A pulse valve's upper chamber is filled with tank air through this part, which carries the air from the aluminium body across a clamped rubber joint into the cover, and also sets the cover the right way round. From the body's joint face, a 3 mm reamed hole runs down to the air; upwards come 1 mm of rubber with a 4.2 mm hole, then the cover's pocket, 4.5 mm across, which ends 4.5 mm up at a 3 mm air hole and opens with a 5.5 mm countersink. Its air passage may have at most a quarter of the area of a 4 mm pilot line; it sees condensate, 0.86 MPa and -30 to 70 °C, and 30,000 are used a year.

A quarter of the pilot line's area is 3.1 mm². The bore is 1.5 mm, or 1.8 mm², about a seventh of the line.

The shank is 3.03 mm across and 5 mm long, a 0.03 mm press fit in the reamed hole. Aluminium 6061-T6 grows with the aluminium body, so the fit changes little with temperature, and condensate finds no second metal to start corrosion.

The head is 4.2 mm across, to fill the rubber's hole, and its shoulder stops on the body's face. It is 4 mm high, which leaves 0.5 mm below the end of the pocket. If the press fit ever let go, the head could not pass the 3 mm hole beyond.

Chamfers of 0.3 mm on the head, with the cover's countersink, let the two find each other from 0.95 mm aside. The pin is round throughout, so it is turned and drilled from bar.

The model, in FreeCAD:

```python
"""Bleed pin."""

import FreeCAD as App
import Part
from FreeCAD import Vector

BLEED_BORE = 1.5
PIN_HOLE, PIN_PRESS, PIN_SHANK_L, PIN_HEAD_D, PIN_HEAD_L, PIN_LEAD = 3, 0.03, 5, 4.2, 4, 0.3

bore, shank, head = BLEED_BORE / 2, (PIN_HOLE + PIN_PRESS) / 2, PIN_HEAD_D / 2

profile = Part.makePolygon([
    Vector(bore, 0, -PIN_SHANK_L),
    Vector(shank - PIN_LEAD / 2, 0, -PIN_SHANK_L),
    Vector(shank, 0, PIN_LEAD - PIN_SHANK_L),
    Vector(shank, 0, 0),
    Vector(head, 0, 0),
    Vector(head, 0, PIN_HEAD_L - PIN_LEAD),
    Vector(head - PIN_LEAD, 0, PIN_HEAD_L),
    Vector(bore, 0, PIN_HEAD_L),
    Vector(bore, 0, -PIN_SHANK_L),
])

result = Part.Face(profile).revolve(Vector(0, 0, 0), Vector(0, 0, 1), 360)
Part.show(result)
```
